Dirt that the main brush misses must be caught behind it and led up into the air stream. Please design the wiper for that.

Datum: on the floor under the brush's axis, at the middle of the frame's width; y to the rear, z up.

- The brush's axis is at z = 19.5, and its bristles sweep a radius of 20.2 mm.
- The frame that carries the wiper has a flat seat at z = 6, 153.4 mm wide, ending at y = 29.
- A rigid strip clamps from below, from y = 17.7 to 29, and leaves 0.85 mm. Its four collars, 4.5 mm across, stand at x = ±21 and ±69.5, y = 24.4.
- The opening round the frame ends at y = 33.8, and its lower edge is at z = 8. Air shouldn't leak in through that gap.
- The frame can swing up by 6° about an axis at y = -18, z = 9.4. Above z = 12.5, a wall stands behind it at y = 33.

The wiper meets grit, tile joints and damp floors, and must not scratch. One per robot, 60,000 robots a year.

A rigid edge this close to the floor would catch on tile joints, so the wiper is soft TPE, 153 mm long. Its tongue is 1 mm thick and slopes down at about 38° toward the brush. The edge hangs 0.4 mm above a flat floor: near enough to stop dust, clear enough not to drag. About 1 mm remains to the bristles while the frame is down. Fully raised, the tongue reaches 1.1 mm into them; both are soft and give way.

The foot is a flat band 1 mm thick. The strip squeezes it by 0.15 mm, which holds it along its whole length. Four 4.7 mm holes clear the collars, so the screws clamp rigid parts and don't crush the rubber.

A flat band, run on to 0.5 mm short of the opening's end, would lie 2 mm below the opening's lower edge, and air would leak in through a slot of 2.1 mm. So the band steps up by 3.8 mm just behind the frame, and lies on a ledge from y = 31 to 32.8. That ledge is asked of the designer of the guard, which forms the opening: 1 mm thick, with its top at z = 9, reaching forward from the opening's rear edge to y = 31 across its whole width. Without it, a gap of 1 mm would stay open behind the band. Drawn 0.2 mm low, the band presses on the ledge and shuts the slot along the band's whole length. At worst it lifts the light frame by those 0.2 mm, and the wiper's edge then hangs 0.5 mm above the floor. The band stays free at that end, so the frame can still rise, and the band's end then passes the wall by 0.3 mm. The slot opens only while the frame is up. The mould's parting line follows the tongue down to its edge.

The model, in CadQuery:

```python
"""Mouth lip. The brief's datum lies at x = 4, y = 9, z = 0 here."""

import cadquery as cq


def paired(*points):
    """Each point and its mirror image across the centre line."""
    return [(side * x, y) for x, y in points for side in (1, -1)]


MOUTH_X = 4
MOUTH_Y = (-7, 26.7)
FRAME_HALF = 80.4
GAP_Y = (-12.7, 42.8)
LIP_Z = 5
LEDGE_TOP = 9  # of the guard's ledge, behind the frame
MOUTH_SCREWS = [(MOUTH_X + x, y) for x, y in paired((21, 33.4), (69.5, 33.4))]

half, y = FRAME_HALF - 3.9, MOUTH_Y[1]
step, end = GAP_Y[1] - 4.6, GAP_Y[1] - 1  # the band steps up behind the frame, leaning to leave the mould, and presses on the ledge

lip = (
    cq.Workplane("YZ", origin=(MOUTH_X - half, 0, 0))
    .polyline([
        (y - 6.7, 0.6),
        (y - 6.1, 0.4),
        (y - 0.3, LIP_Z),
        (step + 1, LIP_Z),
        (step + 1.2, LEDGE_TOP - 0.2),
        (end, LEDGE_TOP - 0.2),
        (end, LEDGE_TOP + 0.8),
        (step + 0.2, LEDGE_TOP + 0.8),
        (step, LIP_Z + 1),
        (y - 0.6, LIP_Z + 1),
        (y - 6.7, 1.2),
    ])
    .close()
    .extrude(2 * half)
)
screw_holes = cq.Workplane("XY").pushPoints(MOUTH_SCREWS).circle(4.7 / 2).extrude(8)

result = lip.cut(screw_holes)
```
